- Ties the foot of a robot's removable plastic front skirt to its steel base plate.
- Datum: the skirt's inner face (y = 0, positive inward), the top of the plate (z), the middle (x).
- The skirt is held from outside by four M3 screws at x = ±40 and ±120, z = 9. Nobody can reach behind them.
- The skirt is flat inside up to x = ±125, and curves away beyond.
- The plate has two M4 threads at x = ±48, y = 20; its front edge is at y = 3.
- Load: 100 N when someone drags the robot by its skirt, shared by the four screws.
- The skirt comes off often for service; floors may be damp.
- 3,000 a year.

The screws enter blind, so the thread must belong to this part. It is a 2 mm steel strip with 4.2 mm holes for pressed-in M3 nuts, which stand repeated service better than threads in plastic.

The strip is 250 mm long, as far as the skirt is flat. It stands from 4 to 18 mm above the plate. Two feet, 24 mm wide, bend inward over the plate to its threads, and the space between them stays open.

The outer screws are the hard case. Each pulls 25 N, 60 mm beyond the edge of a foot: 25 × 60 / (14 × 2² / 6) = 161 MPa, below the 235 MPa of the steel.

Laser cutting and a press brake make it from one blank, since both feet bend on the same line. Zinc plating suits the damp floor.

CAD program (FreeCAD, mm):

```python
"""Front rail. Ties the front skirt to the base plate; its outer face is y = 0."""

import math

import FreeCAD as App
import Part
from FreeCAD import Vector

Y = Vector(0, 1, 0)
Z = Vector(0, 0, 1)
BOTH = (-1, 1)
CLEAR = {3: 3.4, 4: 4.5, 5: 5.5, 6: 6.6, 8: 9}  # ISO 273 clearance holes
CLINCH = {3: 4.2, 4: 5.4, 5: 6.4}  # holes for self-clinching nuts and standoffs
WIDTH = 420
LENGTH = 490
CORNER_R, CROWN, WALL = 80, 5, 3
END_Y = LENGTH / 2
CORNER_X = WIDTH / 2 - CROWN - CORNER_R
SKIRT_Z = 36
SKIRT_SCREWS = (-120, -40, 40, 120)
SKIRT_SCREW_Z = 45
SKIRT_FOOT = (48, 222)
RAIL_H = 18
SHEET = 2


def holes(points, way, d, depth):
    return [Part.makeCylinder(d / 2, depth, Vector(*p), way) for p in points]


def folded(x, height, length, t, r):
    """Section at x of an L-shaped wall t thick, with inside radius r at the bend."""
    c = r + t  # both arcs of the bend are centred on y = z = c

    def bend(radius):
        m = c - radius * math.sqrt(0.5)
        return Part.Arc(Vector(x, c - radius, c), Vector(x, m, m), Vector(x, c, c - radius)).toShape()

    outside = Part.makePolygon([
        Vector(x, c, 0),
        Vector(x, length, 0),
        Vector(x, length, t),
        Vector(x, c, t),
    ])
    upright = Part.makePolygon([
        Vector(x, t, c),
        Vector(x, t, height),
        Vector(x, 0, height),
        Vector(x, 0, c),
    ])
    return Part.Face(Part.Wire([bend(r + t)] + outside.Edges + [bend(r)] + upright.Edges))


t, reach = SHEET, END_Y - WALL - SKIRT_FOOT[1]
rail = Part.makeBox(2 * CORNER_X, t, RAIL_H - 2 * t, Vector(-CORNER_X, 0, 2 * t))
feet = []
cuts = []
for s in BOTH:
    feet.append(folded(s * SKIRT_FOOT[0] - 12, 10, reach + 8, t, t).extrude(Vector(24, 0, 0)))
    cuts += holes([(s * SKIRT_FOOT[0], reach, 0)], Z, CLEAR[4], t)
cuts += holes([(x, 0, SKIRT_SCREW_Z - SKIRT_Z) for x in SKIRT_SCREWS], Y, CLINCH[3], t)

result = rail.multiFuse(feet).removeSplitter().cut(cuts)
Part.show(result)
```
